Background: a motor pinion drives this gear, which turns a layshaft in a greased, closed gearbox on a worker's back.

Requirements:
- Mesh with a steel pinion of 16 teeth, module 0.6, 20 degrees, profile shift +0.4, at a centre distance of 26.7 mm. Ratio 73:16.
- Sit on a knurled shaft seat, 8.08 mm in diameter and 6 mm long, against a shoulder with a 0.5 mm root radius. It is never removed.
- From that shoulder, the housing's floor is 9 mm ahead and another gear turns 2 mm behind. The chamber is 47 mm in diameter.
- Carry 1.23 N m at the peak and 0.8 N m in regular use, both ways, at 1,050 rpm.
- Run easily backward, with some backlash.
- Weight counts, since the product is worn.
- 1,000 pieces a year.

The load is small: 1.23 N m at a pitch radius of 21.9 mm is 56 N on the teeth. Over a 6 mm face at module 0.6, with a form factor of 0.4, that bends them by about 39 MPa. Plain C45 stands that easily, and leaving it unhardened avoids distortion in a thin wheel. The contact pressure, about 420 MPa in regular use, calls for a life test.

The pinion's shift of +0.4 is taken off this wheel, so the centre distance stays standard. Another 0.06 mm comes off the teeth for backlash. The tip diameter is 44.5 mm, which clears the chamber.

The bore is 8 mm and is pressed over the knurl, so no key is needed. A 0.5 mm chamfer at its mouth clears the radius at the shaft's shoulder. Six 11 mm holes on a 25.5 mm circle take out some 27 g and leave 2.7 mm under the teeth.

The blank is turned and drilled, then hobbed on its bore so that the teeth run true to it.

The part in CadQuery (millimetres):

```python
"""First wheel. z runs ahead along the shaft, and the shaft's shoulder lies at z = -41.5."""

import math
import cadquery as cq

FIRST_MODULE, FIRST_TEETH, FIRST_SHIFT = 0.6, 73, 0.4  # the profile shift is added to the pinion and taken off the wheel
BACKLASH = 0.06  # off each wheel and pinion
FIRST_SPAN = (-41.5, -35.5)
SEAT_ROOT = 0.5  # the radius at the foot of a loaded shoulder
WHEEL_SEAT = 8


def sin(angle):
    return math.sin(math.radians(angle))


def cos(angle):
    return math.cos(math.radians(angle))


def tan(angle):
    return math.tan(math.radians(angle))


def polar(radius, angle):
    return radius * cos(angle), radius * sin(angle)


def teeth(module, count, span, shift=0):
    """An involute spur gear, 20 degrees, with a tooth on +X."""
    pitch = module * count / 2
    base, root, tip = pitch * cos(20), pitch + (shift - 1.25) * module, pitch + (shift + 1) * module
    involute = lambda radius: math.degrees(math.tan(math.acos(base / radius)) - math.acos(base / radius))
    half = lambda radius: 90 / count + math.degrees((shift * module * tan(20) - BACKLASH / 2) / pitch) + involute(pitch) - involute(radius)
    radii = [root + (tip - root) * (n / 4) ** 1.5 for n in range(5)]

    profile = cq.Workplane("XY", origin=(0, 0, span[0])).moveTo(*polar(root, -half(root)))
    for k in range(count):
        middle = 360 * k / count
        rising = [polar(r, middle - half(r)) for r in radii[1:]]
        falling = [polar(r, middle + half(r)) for r in reversed(radii[:-1])]
        profile = (
            profile.spline(rising, includeCurrent=True)
            .threePointArc(polar(tip, middle), polar(tip, middle + half(tip)))
            .spline(falling, includeCurrent=True)
            .threePointArc(polar(root, middle + 180 / count), polar(root, middle + 360 / count - half(root)))
        )
    return profile.close().extrude(span[1] - span[0])


FIRST_HOLES = (6, 25.5, 11)
count, circle, d = FIRST_HOLES

wheel = (
    teeth(FIRST_MODULE, FIRST_TEETH, FIRST_SPAN, -FIRST_SHIFT)
    .faces(">Z")
    .workplane(origin=(0, 0, 0))
    .hole(WHEEL_SEAT)
    .polarArray(circle / 2, 180 / count, 360, count)
    .hole(d)
)

# the bore's lead-in at its mouth
wheel = wheel.edges(cq.selectors.NearestToPointSelector((0, 0, FIRST_SPAN[0]))).chamfer(SEAT_ROOT)

result = wheel
```
